The metering body of a removable 96-channel pipetting cartridge. Datum: centre of its underside.

- Pistons, 3.5 mm, in a 12 × 8 array at 9 mm pitch. Their ends move between z 0.8 and 43.8. Each needs two O-rings, 3.5 × 1, and a guide 5.25 across and 5 long.
- Guide rods, 6 mm: (±50, ±39), parallel, position within 0.02.
- Ejector rods: (±40.5, ±41), 5 mm shank, 8.8 mm head whose underside starts at z 49 and drops 8. Spring: 7.4 across, from z 18 to 49.
- Plates above and below: M3 at (±18, 0 and ±39), (±36, ±18), (±56, 0). Lower plate: 4 mm dowels at (−50, −39), (50, 39).
- Support bars, 8 wide, at x ±58.5: underside z 16; top rises from 28 to 32 at 30° about y 0.
- Latch: M4 in front, x ±27, z 22.
- 1,000 N upwards.
- Cheeks 123 mm apart. 200 a year.

One solid block, 122 × 96 × 53 mm, keeps 96 bores and four rods in a single datum. It is milled from 6061 and anodised.

Each seal seat is 5.26 mm across. The 1 mm cord then has 0.88 mm, a 12 % squeeze. A depth of 7.2 mm holds both rings and the guide, and 3.74 mm of metal remains between seats.

The pistons never touch the cylinders, so these are simply drilled, half from each face. That halves the drill's reach. The lower half is 4.3 mm against 3.95 above, so a small mismatch leaves no edge in a piston's way.

The ejector holes are stepped: the shoulder stops the rod after 8.5 mm, and the floor carries the spring.

The side grooves copy the bars with 0.3 mm of slack and a matching ramp. Sliding in lifts the block until the groove's floor meets the bar's underside, which is where the 1,000 N goes.

CAD program (CadQuery, mm):

```python
"""Cylinder block."""

import math
import cadquery as cq


def grid(xs, ys):
    return [(x, y) for x in xs for y in ys]


def row(count, pitch):
    return [(k - (count - 1) / 2) * pitch for k in range(count)]


def pair(offset):
    return [-offset, offset]


PITCH, COLUMNS, ROWS = 9, 12, 8
CHANNELS = grid(row(COLUMNS, PITCH), row(ROWS, PITCH))
THREAD = {
    3: dict(pitch=0.5, core=2.5, depth=8),
    4: dict(pitch=0.7, core=3.3, depth=10),
}
POINT = 1 / math.tan(math.radians(59))  # length of a drill's point over its radius
LEAD_IN, FIT = 0.3, 0.02  # chamfer of seats; a dowel's hole is reamed so much under (pressed) or over (slip)
DOWEL_D = 4
DOWEL_IN = 7
OVERTRAVEL = 0.5  # a hard stop stands so far beyond the last working place
CHEEK_X = 61.5
BAR_Z = 211
BAR_W = 8
BAR_H = 12
BAR_SEAT = 1
BAR_X = CHEEK_X + BAR_SEAT - BAR_W / 2
BAR_PLAY = 0.15
BAR_RISE, BAR_RAMP, BAR_R, BAR_SLACK = 4, 30, 5.5, 0.3  # the latch screws push the cartridge up a ramp on each bar, tight against the bar's underside
CARTRIDGE_L, CARTRIDGE_W, CARTRIDGE_R = 122, 96, 4
NOZZLE_PLATE_Z = 183
NOZZLE_PLATE_T = 6
BLOCK_H = 53
SEAL_PLATE_T = 3
BLOCK_Z = NOZZLE_PLATE_Z + NOZZLE_PLATE_T
BLOCK_TOP_Z = BLOCK_Z + BLOCK_H
MARGIN_Y = 39
PLATE_SCREWS = grid(pair(2 * PITCH), (-MARGIN_Y, 0, MARGIN_Y)) + grid(pair(4 * PITCH), pair(2 * PITCH)) + grid(pair(56), [0])  # six of them stand between channels
GUIDE_RODS, PUSH_RODS = grid(pair(50), pair(MARGIN_Y)), grid(pair(4.5 * PITCH), pair(41))
NOZZLE_DOWELS = [GUIDE_RODS[0], GUIDE_RODS[-1]]
ROD_D = 6
ROD_IN = 20
ROD_FIT = 0.03
CYLINDER_D = 3.95
CYLINDER_LOW_D = 4.3
SEAL_BORE = 5.26
SEAL_ROOM = 1.1
LINER_L = 5
SEAL_DEPTH = LINER_L + 2 * SEAL_ROOM
EJECT = 8
KEEPER_LOW_Z = BLOCK_TOP_Z + SEAL_PLATE_T + 1
PUSH_D = 5
PUSH_HEAD_D = 9
PUSH_HEAD_L = 16
SPRING_BORE = 8
SPRING_L = 31
PUSH_L = KEEPER_LOW_Z + EJECT - NOZZLE_PLATE_Z
SPRING_Z = NOZZLE_PLATE_Z + PUSH_L - PUSH_HEAD_L - SPRING_L
LATCH_XS = pair(3 * PITCH)


def turned(*profile):
    """A solid of revolution about z through (radius, z)."""
    return cq.Workplane("XZ").polyline(profile).close().revolve(360, (0, 0, 0), (0, 1, 0)).val()


def hole(*steps, lead_in=0, point=False):
    """A hole from z = 0 downward, as (diameter, depth) from its mouth."""
    first, profile, above = steps[0][0] / 2, [], lead_in
    for d, depth in steps:
        profile += [(d / 2, -above), (d / 2, -depth)]
        above = depth
    mouth = [(first + lead_in, 0)] if lead_in else []
    return turned((0, 0), *mouth, *profile, (0, -above - point * POINT * steps[-1][0] / 2))


def tapped(d, depth=None, run_out=3):
    thread = THREAD[d]
    depth = depth or thread["depth"]
    return hole((d, depth), (thread["core"], depth + run_out * thread["pitch"]), point=True)


def reamed(d, depth):
    return hole((d, depth), (round(d - 0.2, 1), depth + 1), lead_in=LEAD_IN, point=True)


def upward(tool):
    """A hole turned over, to enter from below."""
    return tool.rotate(cq.Vector(0, 0, 0), cq.Vector(1, 0, 0), 180)


def at(face, points, tool):
    """Copies of a tool at points of a workplane."""
    return face.pushPoints(points).eachpoint(lambda place: tool.moved(place), True)


def bar_profile(front, rear, slack):
    """A bar, or with slack its groove, from the side; z counts from half the height of the bar's low front end, and the middle of the bar's own ramp lies at y = 0."""
    run, top = 1 / math.tan(math.radians(BAR_RAMP)), BAR_H / 2 + slack
    foot, crest = ((slack + rise) * run for rise in row(2, BAR_RISE))
    return [(front, -BAR_H / 2), (rear, -BAR_H / 2), (rear, top + BAR_RISE), (crest, top + BAR_RISE), (foot, top), (front, top)]


GROOVE_X = BAR_X - BAR_W / 2 - BAR_PLAY

top, bar = BLOCK_H, BAR_Z - BLOCK_Z
upper = cq.Workplane("XY", origin=(0, 0, top))
lower = cq.Workplane("XY")
front = cq.Workplane("XZ", origin=(0, -CARTRIDGE_W / 2, bar))

block = (
    cq.Workplane("XY")
    .box(CARTRIDGE_L, CARTRIDGE_W, BLOCK_H, centered=(True, True, False))
    .edges("|Z")
    .fillet(CARTRIDGE_R)
)

groove = (
    cq.Workplane("YZ", origin=(GROOVE_X, 0, bar))
    .polyline(bar_profile(*row(2, CARTRIDGE_W), BAR_SLACK))
    .close()
    .extrude(CARTRIDGE_L / 2 - GROOVE_X)
    .edges("|X")
    .filter(lambda edge: abs(edge.Center().y) < CARTRIDGE_W / 4)  # foot and crest of the ramp
    .fillet(BAR_R)
)
block = block.cut(groove).cut(groove.mirror("YZ"))

block = block.cut(at(upper, CHANNELS, hole((SEAL_BORE, SEAL_DEPTH), (CYLINDER_D, BLOCK_H), lead_in=LEAD_IN)))
block = block.cut(at(lower, CHANNELS, upward(hole((CYLINDER_LOW_D, BLOCK_H / 2), point=True))))
block = block.cut(at(upper, PLATE_SCREWS, tapped(3, 9)))
block = block.cut(at(lower, PLATE_SCREWS, upward(tapped(3, 9))))
block = block.cut(at(upper, GUIDE_RODS, reamed(ROD_D - ROD_FIT, ROD_IN)))

# the step stops the push rod, the floor carries its spring
push_hole = hole(
    (PUSH_HEAD_D, BLOCK_TOP_Z - SPRING_Z - SPRING_L + EJECT + OVERTRAVEL),
    (SPRING_BORE, BLOCK_TOP_Z - SPRING_Z),
    (PUSH_D, BLOCK_H),
    lead_in=LEAD_IN,
)
block = block.cut(at(upper, PUSH_RODS, push_hole))
block = block.cut(at(lower, NOZZLE_DOWELS, upward(reamed(DOWEL_D - FIT, DOWEL_IN))))
block = block.cut(at(front, grid(LATCH_XS, [0]), tapped(4)))

result = block
```
